- Holds one end of a camera's tilt axis in a gimbal yoke, and stops the tilt at both ends.
- Datum: tilt axis; x aft, y up. The camera is on the +z side.
- It fits between two yoke plates whose inner faces lie at x = ±15 mm. M3 x 8 screws come through these 2 mm plates at y = ±14.5 mm, in the plane z = -4.
- Bearing: 13 mm outside, 4 mm wide, with a flange of 15 x 1 mm that rests on a face at z = 0, toward the camera.
- A screw with a 7 mm washer holds the journal from the far side and needs access.
- A hardened 4 mm pin turns with the camera at radius 10.5 mm, its tip at z = -1.6. It works from -83° to +32°, from aft toward up, and must be stopped about 2° beyond each end.
- The drive can push with 4 N m at the tilt axis: a 2 N m servo through a 2:1 belt.
- 60 a year.

Bearing seat, stop and threads must agree with one another, so they share one block, milled from 6061-T6: 30 mm to fill the gap between the plates, 38 mm high and 8 mm thick, with the four threads at half its thickness.

The seat is bored 12.99 mm for a light press on the 13 mm bearing. It goes right through, so the journal's screw and washer sit inside the block and can be reached from outside.

The stop is an arc groove in the bearing's face, 4.8 mm wide and 2 mm deep. The pin clears its floor by 0.4 mm and touches only the round ends, 2° beyond the working range. At full drive it presses with 4,000 / 10.5 = 380 N on 4 x 1.6 mm, about 60 MPa, which the alloy bears.

The groove begins 8.1 mm from the axis, just outside the bearing's flange. Its floor stays 0.5 mm above the level of the side threads, which also lie further out.

The model, in build123d:

```python
"""Bearing block."""

import math
from build123d import *

M2_5, M3, M4, M5 = 2.5, 3, 4, 5
PITCH = {M2_5: 0.45, M3: 0.5, M4: 0.7, M5: 0.8}
LEAD_IN = 0.3  # chamfer at the mouths of seats and the ends of shafts
TILT_UP = 20
TILT_DOWN = 95
BEARING_D = 13
SEAT_D = BEARING_D - 0.01
YOKE_GAP = 30
BLOCK_T = 8
BLOCK_HALF = 19
BLOCK_SCREWS = 29
BLOCK_TAP = 7.5
STOP_R = 10.5
STOP_PIN_D = 4
STOP_GROOVE_W = 4.8
STOP_DEEP = 2
STOP_OVER = 2
CHEEK_LEAN = 27
UP = (0, 0, 1)
RIGHT = (1, 0, 0)
AFT = (0, 1, 0)
SIDES = (-1, 1)


def at(point, way=UP, across=None):
    """The place whose z points along way."""
    return Location(Plane(point, x_dir=across or (RIGHT if abs(way[0]) < 0.9 else AFT), z_dir=way))


def outline(points, radius=0):
    """A flat face through the points, with rounded corners."""
    if sum(a[0] * b[1] - a[1] * b[0] for a, b in zip(points, points[1:] + points[:1])) < 0:
        points = points[::-1]
    with BuildSketch(mode=Mode.PRIVATE) as shape:
        Polygon(*points, align=None)
        if radius:
            fillet(shape.vertices(), radius)
    return shape.sketch


def turned(profile):
    """The half section of a round piece, from (radius, height) points."""
    return Plane.XZ * outline(profile)


def tapped(d, depth):
    """A blind thread below z = 0, with the core hole that runs three pitches deeper."""
    core, deep = d - PITCH[d], depth + 3 * PITCH[d]
    with BuildPart(mode=Mode.PRIVATE) as hole:
        revolve(turned([(0, 0), (d / 2, 0), (d / 2, -depth), (core / 2, -depth), (core / 2, -deep), (0, -deep - 0.3 * core)]), Axis.Z)
    return hole.part


def tilt_block(top):
    """The tilt axis is z, y points up, and the bearing's flange lies on the face at z = 0."""
    with BuildPart(mode=Mode.PRIVATE) as block:
        with Locations((0, -BLOCK_HALF, 0)):
            Box(YOKE_GAP, BLOCK_HALF + top, BLOCK_T, align=(Align.CENTER, Align.MIN, Align.MAX))
        CounterSinkHole(SEAT_D / 2, SEAT_D / 2 + LEAD_IN, counter_sink_angle=90)
        with Locations(*[at((s * YOKE_GAP / 2, t * BLOCK_SCREWS / 2, -BLOCK_T / 2), (s, 0, 0)) for s in SIDES for t in SIDES]):
            add(tapped(M3, BLOCK_TAP), mode=Mode.SUBTRACT)
    return block.part


STOP_SLACK = math.degrees((STOP_GROOVE_W - STOP_PIN_D) / 2 / STOP_R)
STOP_ARC = (CHEEK_LEAN - TILT_UP - STOP_OVER + STOP_SLACK - 90, CHEEK_LEAN + TILT_DOWN + STOP_OVER - STOP_SLACK - 90)

with BuildPart() as block:
    add(tilt_block(BLOCK_HALF))
    with BuildSketch():  # the groove's ends are the tilt stops
        SlotArc(Edge.make_circle(STOP_R, start_angle=STOP_ARC[0], end_angle=STOP_ARC[1]), STOP_GROOVE_W)
    extrude(amount=-STOP_DEEP, mode=Mode.SUBTRACT)

result = block.part
```
